Ten shallow air cells in a soft pad need closing on the side that faces the skin. What closes them must also move.

- The cells are 11 x 27 mm with 4 mm corners, at 14 mm pitch, the first 22 mm and the last 148 mm from the wrist edge. They are centred 1.5 mm below the pad's midline, with 3 mm lands between them.
- The pad is 146 x 41 mm, centred at 85 mm, curved to 34 mm radius, with cut-outs round eight snaps.
- A stiff rib is bonded under each cell. It pivots 13.8 mm above the midline and swings out 7 degrees, and has to come back by itself when the air is vented.
- Two 1.5 mm pegs on each rib, 6.6 mm apart at the pivot, must reach the pad behind.
- Air: 28 kPa working, 35 kPa relief, 56 kPa in the proof test. 20 a year.

Stretch is the whole job here, so the material is silicone sheet, 0.5 mm thick. It swells to push the rib out, and its own tension draws the rib back, which saves ten return springs.

Hardness is the real choice. A harder sheet costs stroke. A softer one balloons round the rib's tip during the 56 kPa test. At 30 Shore A I estimate ballooning at 57 to 59 kPa, which is close and has to be confirmed. Hardness alone can't hold that margin: a sheet 5 points softer, within the usual tolerance, is about a fifth less stiff and balloons that much earlier. So the order also states a shear modulus of 0.31 to 0.39 MPa, and each batch is measured before it is cut. The 57 to 59 kPa is for 0.31 MPa, the softest sheet that this lets in, and has to be confirmed on such a sheet. If that balloons below 56 kPa, the lower limit must go up.

One sheet covers all ten cells. Separate patches would each need a sealed edge, with only 3 mm of land to share between two neighbours; a single sheet bonds to the whole land. Its outline follows the pad, with the snap cut-outs. Twenty holes of 1.7 mm let the pegs through with 0.2 mm of play; they lie over solid land, clear of the cells. All of it is laser cut flat, from the unrolled outline and not from the plan view: the program draws the sheet curved, as worn. Flat, it is 43.7 mm wide, and the peg holes lie 14.3 mm above the midline.

The part in OpenSCAD (millimetres):

```openscad
// Membrane. One soft sheet, bonded to the body's lands, closes all ten cells.
// It swells over a filled cell, and draws the rib back when that is vented.

$fn = 96;

SLEEVE_LENGTH = 185;
ARM_ENDS = [-5, SLEEVE_LENGTH + 5];  // the arm's form runs on past both edges
BACK_R = 34;  // the arc that the pad lies on
BACK_ANGLE = 30;
PAD_MIDDLE = 85;
PAD_LENGTH = 146;
PAD_WIDTH = 41;
PAD_CORNER = 4;
FILM = 0.5;  // this sheet, and the body of the pad behind it
BODY_THICK = 3;
BODY_TOP = FILM + BODY_THICK;
CELLS = 10;
CELL_PITCH = 14;
SCALLOP_R = 5.6;  // the pad's cut-out at each snap
CELL_X = [for (k = [0 : CELLS - 1]) PAD_MIDDLE + (k - (CELLS - 1) / 2) * CELL_PITCH];
FOOT_Y = 13.8;
PEG_D = 1.5;
PEG_PITCH = 6.6;
PEG_PLAY = 0.2;
SNAP_X = [16, 58, 110, 161];
SNAP_RUN = 6;  // from the end of the arc, along the band
SIDES = [1, -1];
ARC_STEP = 1;  // degrees per facet of the back

// A place on the arc between the bands, lift above the sleeve; its z is the arc's normal.
module on_back(x, y, lift)
    translate([x, 0, -BACK_R])
        rotate([-asin(y / (BACK_R + lift)), 0, 0])
            translate([0, 0, BACK_R + lift])
                children();

// A place on a snap band, in a section across the arm: [y, z].
function in_section(side, run, lift) = [
    side * (run * cos(BACK_ANGLE) + (BACK_R + lift) * sin(BACK_ANGLE)),
    (BACK_R + lift) * cos(BACK_ANGLE) - run * sin(BACK_ANGLE) - BACK_R
];

// The circular arc from one band to the other, from angle a to angle -a.
function back_arc(lift, a) = [
    for (t = [-1 : ARC_STEP / BACK_ANGLE : 1 + ARC_STEP / BACK_ANGLE / 2])
        [-(BACK_R + lift) * sin(t * a), (BACK_R + lift) * cos(t * a) - BACK_R]
];

// A layer over the back of the arm, from low to high above the sleeve, that reaches run along both bands.
module layer(low, high, run = 20, ends = ARM_ENDS)
    translate([ends[0], 0, 0])
        rotate([90, 0, 90])
            linear_extrude(ends[1] - ends[0])
                polygon(concat(
                    [in_section(-1, run, low)],
                    back_arc(low, -BACK_ANGLE),
                    [in_section(1, run, low), in_section(1, run, high)],
                    back_arc(high, BACK_ANGLE),
                    [in_section(-1, run, high)]
                ));

// A plan drawn right through the back of the sleeve.
module through()
    translate([0, 0, -22])
        linear_extrude(44)
            children();

module pad_plan()
    difference() {
        translate([PAD_MIDDLE, 0])
            offset(r = PAD_CORNER)
                square([PAD_LENGTH - 2 * PAD_CORNER, PAD_WIDTH - 2 * PAD_CORNER], center = true);
        for (side = SIDES, x = SNAP_X)
            translate([x, in_section(side, SNAP_RUN, BODY_TOP / 2)[0]])
                circle(SCALLOP_R);
    }

module peg_holes()
    for (x = CELL_X, edge = SIDES)
        on_back(x + edge * PEG_PITCH / 2, FOOT_Y, 0)
            cylinder(d = PEG_D + PEG_PLAY, h = 4 * FILM, center = true);

module membrane()
    difference() {
        intersection() {
            through() pad_plan();
            layer(0, FILM);
        }
        peg_holes();
    }

membrane();
```
